This frame links a vacuum valve's gate hinge to two front wheels that stop on an end wall. Sizes count from the hinge pin's middle, forward and to each side.

- Hinge pin: 7.97 mm. Gate bosses start 28.5 mm out. Round the middle of the pin sits a 13.7 mm torsion spring that closes up to 29 mm long; one 2.2 mm leg, 17 mm long, points forward 16.3 mm out and must push on the frame.
- Wheels: on 8 mm pins 76.8 mm forward, hubs from 84.2 mm out, pin clips (12 mm) at 73.1 mm.
- Gate: its flat back, 156 mm across, lies 7 mm below the hinge and stays level. The hinge moves from 0.65 mm below the wheel axis to 1.85 mm above.
- A block behind reaches 50 mm forward, 73 to 84 mm out.
- Push, hinge to wheels: 1.3 kN.
- Vacuum, 150 °C, dry; 400 a year.

The push enters near the middle and leaves at the far sides, so the frame is a fork: two hinge arms, a 22 mm cross bar and two legs that spread to the wheels. All of it lies in one plane. I laser cut it from 12 mm 304 plate and ream the 8 mm holes from the edges in a jig.

The arms span 20.3 to 28.3 mm, just inside the gate's bosses, with the spring between them. A 6 mm hole runs 10 mm into the bar for the spring's leg. The ears are 10.7 mm wide and fill the space between wheel and clip.

Each wheel takes 650 N. At the 10 mm necks beside the ears this bends the plate with about 13 N·m, or 75 MPa, well inside what 304 stands.

With the hinge raised, the frame slopes toward the gate. Near the gate's edge it would foul by about 0.4 mm, so its lower face is relieved by 1.5 mm there.

CAD program (CadQuery, mm):

```python
"""Front carriage. Hinged on the central pin, along y; it holds the gate over the bore once its wheels meet the end plate."""

from math import cos, radians, tan
import cadquery as cq

SIDE_PLAY = 0.2
SEAT_PROUD = 0.5
CASE_W = 194
CASE_T = 37
WALL = 3
END_X = 92
ROOM_W, ROOM_T = CASE_W - 2 * WALL, CASE_T - 2 * WALL
LINK_T, EYE_R = 6, 8
PIN_D = 8
SLOT_W = LINK_T + 2 * SIDE_PLAY
STACK = SLOT_W + 2 * LINK_T
GATE_T = 7
GATE_GAP = 0.05
LUG, LUG_AT, PIN_H = 11, 34, 7
WHEEL_D = 30.4
WHEEL_W = 9.5
WHEEL_HUB = 7.5
CLIP_ROOM = 10
ELBOW_AT = 60
CORNER_R = 3.5
FRAME_T, ARM_W, BAR_W, NECK_W = 12, 8, 22, 10
SCOOP_X, SCOOP_W, SCOOP_R, SCOOP_DEEP = 15, 134, 40, 1.5  # room in the front carriage for the lifted gate
BAY_X = 10  # room for the spring
WIRE, COIL_R, COIL_PITCH, COILS = 2.2, 5.75, 2.7, 12
LEG_ANGLE = 20
LEG_HOLE = 6
LEG_DEEP = 10
GATE_Y = SEAT_PROUD + GATE_GAP - ROOM_T / 2
AXLE_Y = (ROOM_T - WHEEL_D) / 2
CENTRE = cq.Vector(0, GATE_Y + GATE_T + PIN_H)
FRONT = cq.Vector(END_X - WHEEL_D / 2, -AXLE_Y)  # the return spring's leg holds these wheels on the seat's wall
FRAME_L = (FRONT - CENTRE).Length
ARM_AT = LUG_AT - LUG / 2 - SIDE_PLAY - ARM_W
WHEEL_AT = ROOM_W / 2 - AXLE_Y - WHEEL_W
EAR_OUT = WHEEL_AT - SIDE_PLAY
EAR_IN = WHEEL_AT + WHEEL_HUB - STACK
COIL_H = COIL_PITCH * (COILS + 2 * LEG_ANGLE / 360)
COIL_OFF = COIL_R - (WIRE + PIN_D) / 2  # the coil hangs on the central pin
LEG_Y = CENTRE.y + COIL_OFF + BAY_X * tan(radians(LEG_ANGLE)) - (COIL_R + WIRE / 2) / cos(radians(LEG_ANGLE)) + LEG_HOLE / 2
LEG_OFF = LEG_Y - CENTRE.y - (FRONT.y - CENTRE.y) * BAY_X / FRAME_L


def mirrored(half):
    return half + [(x, -y) for x, y in reversed(half)]


out, ear, root = ARM_AT + ARM_W, FRAME_L + EYE_R, FRAME_L - CLIP_ROOM
frame = (
    cq.Workplane("XY")
    .polyline(mirrored([(BAY_X + BAR_W, ARM_AT), (root, ELBOW_AT), (root, EAR_IN), (ear, EAR_IN), (ear, EAR_OUT), (root - NECK_W, EAR_OUT),
                        (root - NECK_W, ELBOW_AT + EYE_R), (BAY_X, out), (-LUG / 2, out), (-LUG / 2, ARM_AT), (BAY_X, ARM_AT)]))
    .close()
    .extrude(FRAME_T / 2, both=True)
    .edges("|Z")
    .filter(lambda e: e.Center().x > BAR_W)
    .fillet(CORNER_R)
)
scoop = (
    cq.Workplane("XY", origin=(SCOOP_X + SCOOP_W / 2, 0, -FRAME_T / 2))
    .rect(SCOOP_W, SCOOP_W)
    .extrude(SCOOP_DEEP)
    .edges("|Z")
    .fillet(SCOOP_R)
)
pins = cq.Workplane("XZ").pushPoints([(0, 0), (FRAME_L, 0)]).circle(PIN_D / 2).extrude(CASE_W / 2, both=True)
leg = cq.Workplane("YZ").center(-COIL_H / 2, LEG_OFF).circle(LEG_HOLE / 2).extrude(BAY_X + LEG_DEEP)

result = frame.cut(scoop).cut(pins).cut(leg)
```
